A hook's safety latch must snap shut by itself. The spring that does this goes round the latch's pivot pin, inside a slot in the hook.

Distances are from the pin's axis.

- Pin: 4 mm.
- Slot: 8.5 mm wide. Its floor is a flat face 5 mm from the axis, parallel to the hook's shank.
- Latch: a channel whose web lies 7 mm from the axis, on the other side. Closed, it leans 1.5° away from the slot's floor.
- Opening swings the latch 59.5° toward the shank.
- Closing moment about 100 N mm with the latch shut.
- Outdoors or in dusty shops, opened many times a day.
- 3,000 a year, two per hoist.

A torsion spring with one leg on the slot's floor and one under the latch's web needs no holes or hooks in either part. The short leg is 7 mm; the long one is 20 mm, to push well up the web.

The slot's floor sets the coil's diameter. Wire of 1.2 mm on a mean radius of 3.9 mm is 9 mm across, so it clears the floor by 0.5 mm and the pin by 1.3 mm. About seven and a half turns at 1.25 mm pitch take 10.5 mm, more than the slot's 8.5 mm width. The hook's designer is therefore asked to widen the slot to 11 mm, which leaves walls of 1.7 mm on either side in the hook.

Its rate is about 109 N mm per radian. It is wound some 52° beyond its closed position to give 100 N mm, and reaches about 213 N mm with the latch open. That bends the wire to 1,250 N/mm², and the coil's curvature raises the stress at its inside to about 1,420 N/mm². For a latch opened many times a day, handbook figures for the best wire allow about 1,560 for 100,000 openings. So the full turn count matters: five and a half turns would fit the 8.5 mm slot, but their inside would see about 1,680 N/mm², and the spring could break early and leave the hook's mouth open. It is coiled from spring steel wire of the highest strength grade, left-handed. The wire is bought zinc-coated: bare, it would rust outdoors and break sooner, and plating the finished spring can make wire this hard brittle.

CAD program (FreeCAD, mm):

```python
"""Latch spring. About the latch's pivot: a short leg on the floor of the hook's slot, a long one under the latch's web.

Drawn as fitted, with the latch shut, in a slot 11 mm wide. Coil it from zinc-coated wire, with the long leg 52 degrees
further out, away from the slot's floor.
"""

from math import cos, radians, sin
import FreeCAD as App
import Part
from FreeCAD import Vector


def polar(r, angle):
    return r * cos(radians(angle)), r * sin(radians(angle))


def arc_middle(start, tangent, end):
    """Middle of the arc that leaves start along the unit vector tangent and stops at end."""
    chord = end - start
    towards = tangent + chord * (1 / chord.Length)
    return start + towards * (chord.dot(chord) / 2 / towards.dot(chord))


COIL_WIRE, COIL_R, COIL_PITCH, COIL_LEGS, COIL_ANGLES = 1.2, 3.9, 1.25, (7, 20), (4.2, -8.7)
COIL_TURN = 7.5 * 360 + COIL_ANGLES[1] - COIL_ANGLES[0]  # fewer turns would overstress the wire

rise = COIL_PITCH * COIL_TURN / 360
helix = Part.makeHelix(COIL_PITCH, rise, COIL_R, 0, True)  # left-handed
helix.translate(Vector(0, 0, -rise / 2))
coil = helix.Edges[0]
start, end = coil.valueAt(coil.FirstParameter), coil.valueAt(coil.LastParameter)

# the path runs from the short leg's tip to the long leg's
short_tip = start + Vector(0, COIL_LEGS[0], 0)
short_middle = arc_middle(start, coil.tangentAt(coil.FirstParameter) * -1, short_tip)
short_leg = Part.Arc(short_tip, short_middle, start).toShape()
long_tip = end + Vector(*polar(COIL_LEGS[1], -90 - COIL_TURN), 0)
long_middle = arc_middle(end, coil.tangentAt(coil.LastParameter), long_tip)
long_leg = Part.Arc(end, long_middle, long_tip).toShape()
path = Part.Wire([short_leg, coil, long_leg])

section = Part.Circle(short_tip, short_leg.tangentAt(short_leg.FirstParameter), COIL_WIRE / 2)
spring = path.makePipeShell([Part.Wire([section.toShape()])], True, False)

result = spring
Part.show(result)
```
